- Moves three contact bridges forward 5.2 mm to close a 415 V switch, and pulls them open.
- Datum: the rotor's axis and the floor behind this part at OFF; mm.
- Bridges: at 0 and ±23.5, 2.5 thick, waist 11 wide and 10 long, ends 13 wide. Front faces at 19; at ON they lag 1.2. Each has a spring behind it, 7 across, 13.5 long, up to 28 N.
- Return springs: at ±23.5, 5.5 across, 12 long, against a deck at 34.
- Greased PA6 cams: two opposite tracks, radius 9.8 to 13, free from 29.2 to 34.5; 44° ramps.
- Housing: 68 wide inside. Partitions at ±11.75, 2.6 thick, with 9.7 slots that arc gas must not pass. Openings toward the cams: 13.1 to 19.4 from the axis, 9.5 wide, and on inward to 9.5 from the axis, 9 wide.
- Side windows, 24 to 34, show the position.
- Welded contact: 750 N on one track.
- 50,000 a year.

One insulating piece has to hold three live bridges and follow the cams. I mould it in PBT-GF30 V0, which runs better on nylon cams than nylon would.

- **Windows:** 13.3 mm wide at the rear, where a bridge's ends pass, and 11.3 mm in front, where its waist is held. The 9 mm thick body sits in the 10 mm waist. At ON the bridge is still 1.2 mm clear of the wide part.
- **Fins:** 14.8 mm wide, they cover the 9.7 mm partition slots by 2.5 mm on each side. They reach the floor only at OFF: when the contacts part, the carrier is still 4 mm forward, and fins alone would leave 4 x 9.7 mm of each slot open to arc gas behind it.
- **Notches:** 3 mm wide and 6.3 mm deep, one in the back edge at each partition. They take tongues that close the slots behind the carrier, with 0.2 mm of play on each side. I ask the floor's designer for these tongues, at ±11.75, 2 mm thick, 9.3 mm wide and 6 mm high; without them the slots stay open. They overlap the carrier by 2 mm when the contacts part and by 0.8 mm at ON. The coring between the windows starts 3 mm above each notch, which leaves a beam there: if an outer bridge welds, 750 N at an 11.75 mm lever gives at most 28 MPa in bending.
- **Studs:** rounded rhombi whose flanks lie along the cams' flats and ramps. They taper toward the axis, which keeps the load near the root.
- **Horns:** 4.5 x 9 mm. 750 N at a 4.15 mm lever gives 102 MPa in bending and 19 MPa direct. That is close to the material's strength of about 130 MPa, so it must be tested.
- **Ends:** 28 mm high, they hold the return springs in cups and show in the side windows.

CAD program (CadQuery, mm):

```python
"""Carrier. Origin at the middle of its back edge; y forward, toward the cams"""

from math import cos, radians, sin
import cadquery as cq

DRAFT = 0.5
WALL = 2
PLAY = 0.3
DECK = 43
PITCH = 23.5
SEAM = 7
BAR_T = 2.5
BRIDGE_W = 13
BRIDGE_WAIST = 11
PEG_D = 4.5
CARRIER_L, CARRIER_T, CARRIER_H, BEAM = 67, 9, 22, 3
GATE_Z = 12.5  # where a bridge's wide ends pass through its window
FLAG_H, FIN_T, FIN_W = 28, 1.5, 14.8
NOTCH_W, NOTCH_H = 3, 6.3  # for the floor's tongues, 2 thick and 6 high
HORN_X = 13.3
HORN_T = 4.5
HORN_R = 3
STUD_D, STUD_TIP, STUD_Z, STUD_LEAN = 5, 4.2, 38.8, 42  # the taper keeps the opening cam's force near the root
STUD_ROOT_R, STUD_TIP_R = (1.3, 1.7), (1.8, 1.9)
SPRING_CUP_X, SPRING_CUP_L = 24, 11
TRACK_IN = 9.8
CARRIER_SPRING = (0.5, 5.5, 8, 17, DECK - WALL - SEAM - CARRIER_H)

POLES, BETWEEN = (-PITCH, 0, PITCH), PITCH / 2


def rounded(w, h, r):
    return cq.Sketch().rect(w, h).vertices().fillet(r)


def block(w, h, z0, z1, at, r=0):
    """A drafted wall or pocket."""
    places = cq.Workplane("XY", origin=(0, 0, z0)).pushPoints(at)
    outline = places.placeSketch(rounded(w, h, r)) if r else places.rect(w, h)
    return outline.extrude(z1 - z0, taper=DRAFT)


def stud_section(plane, d, back_r, front_r):
    """A rounded rhombus about a circle; its flanks lie along the cams' flats and ramps"""
    half = radians(STUD_LEAN + DRAFT) / 2
    r, u, v = d / 2, sin(half), cos(half)
    back, front = (back_r - r) / u, (r - front_r) / u  # centres of the end arcs
    return (
        cq.Workplane(plane)
        .moveTo(front + front_r * u, front_r * v)
        .lineTo(r * u, r * v)
        .threePointArc((0, r), (-r * u, r * v))
        .lineTo(back - back_r * u, back_r * v)
        .threePointArc((back - back_r, 0), (back - back_r * u, -back_r * v))
        .lineTo(-r * u, -r * v)
        .threePointArc((0, -r), (r * u, -r * v))
        .lineTo(front + front_r * u, -front_r * v)
        .threePointArc((front + front_r, 0), (front + front_r * u, front_r * v))
        .close()
        .val()
    )


half, stud = CARRIER_T / 2, STUD_Z - SEAM

# Two horns reach the cams; the tall ends shut the outer chambers and show in the side windows as position flags
horn_out = HORN_X + HORN_T
ends = (
    cq.Workplane("XY")
    .moveTo(HORN_X, 0)
    .lineTo(CARRIER_L / 2, 0)
    .lineTo(CARRIER_L / 2, FLAG_H)
    .lineTo(horn_out + HORN_R, FLAG_H)
    .tangentArcPoint((horn_out, FLAG_H + HORN_R), relative=False)
    .lineTo(horn_out, stud + STUD_D / 2)
    .lineTo(HORN_X, stud + STUD_D / 2)
    .close()
    .extrude(half, taper=DRAFT)
    .mirror("YZ", union=True)
)
carrier = block(CARRIER_L, CARRIER_H, 0, half, [(0, CARRIER_H / 2)]).union(ends)

for w, h in (
    (BRIDGE_W + PLAY, GATE_Z + BAR_T / 2 + PLAY - BEAM),
    (BRIDGE_WAIST + PLAY, CARRIER_H - 2 * BEAM),
):
    carrier = carrier.cut(block(w, h, half, 0, [(x, BEAM + h / 2) for x in POLES]))
carrier = carrier.cut(
    block(
        4, CARRIER_H - 2 * BEAM - NOTCH_H, half, 1.5,
        [(s * (BETWEEN - 1.2), (CARRIER_H + NOTCH_H) / 2) for s in (1, -1)], r=1,
    )
)
# Notches in the back edge, over the tongues in the partition slots
carrier = carrier.cut(block(NOTCH_W, 2 * NOTCH_H, half, 0, [(s * BETWEEN, 0) for s in (1, -1)], r=0.5))

# Fins overlap the partitions against gas from pole to pole; forward of OFF, the tongues close the slots behind the carrier
carrier = carrier.union(
    block(FIN_T, FLAG_H, 0, FIN_W / 2, [(s * (HORN_X + FIN_T / 2), FLAG_H / 2) for s in (1, -1)])
)
carrier = carrier.mirror("XY", union=True)

# Studs for the cams, cups for the carrier springs, pips inside all springs
for s in (1, -1):
    turn = radians(s * ((STUD_LEAN - DRAFT) / 2 - 90))
    sections = []
    for x, d, radii in ((HORN_X + 0.5, STUD_D - 0.1, STUD_ROOT_R), (TRACK_IN, STUD_TIP, STUD_TIP_R)):
        plane = cq.Plane(
            origin=(s * x, stud + (d - STUD_D) / 2, 0),
            xDir=(0, cos(turn), sin(turn)),
            normal=(1, 0, 0),
        )
        sections.append(stud_section(plane, d, *radii))
    carrier = carrier.union(cq.Workplane(obj=cq.Solid.makeLoft(sections, True)))

cups = (
    cq.Workplane("ZX", origin=(0, FLAG_H + HORN_R, 0))
    .pushPoints([(0, SPRING_CUP_X), (0, -SPRING_CUP_X)])
    .placeSketch(rounded(CARRIER_SPRING[1] + 0.8, SPRING_CUP_L, 1))
    .extrude(CARRIER_H - FLAG_H - HORN_R, taper=1)
)
carrier = carrier.cut(cups)

for y, d, places in ((BEAM, PEG_D + 0.5, POLES), (CARRIER_H, 4.2, (-PITCH, PITCH))):
    pips = (
        cq.Workplane("ZX", origin=(0, y - 0.5, 0))
        .pushPoints([(0, x) for x in places])
        .circle(d / 2)
        .extrude(2, taper=10)
    )
    carrier = carrier.union(pips)

result = carrier
```
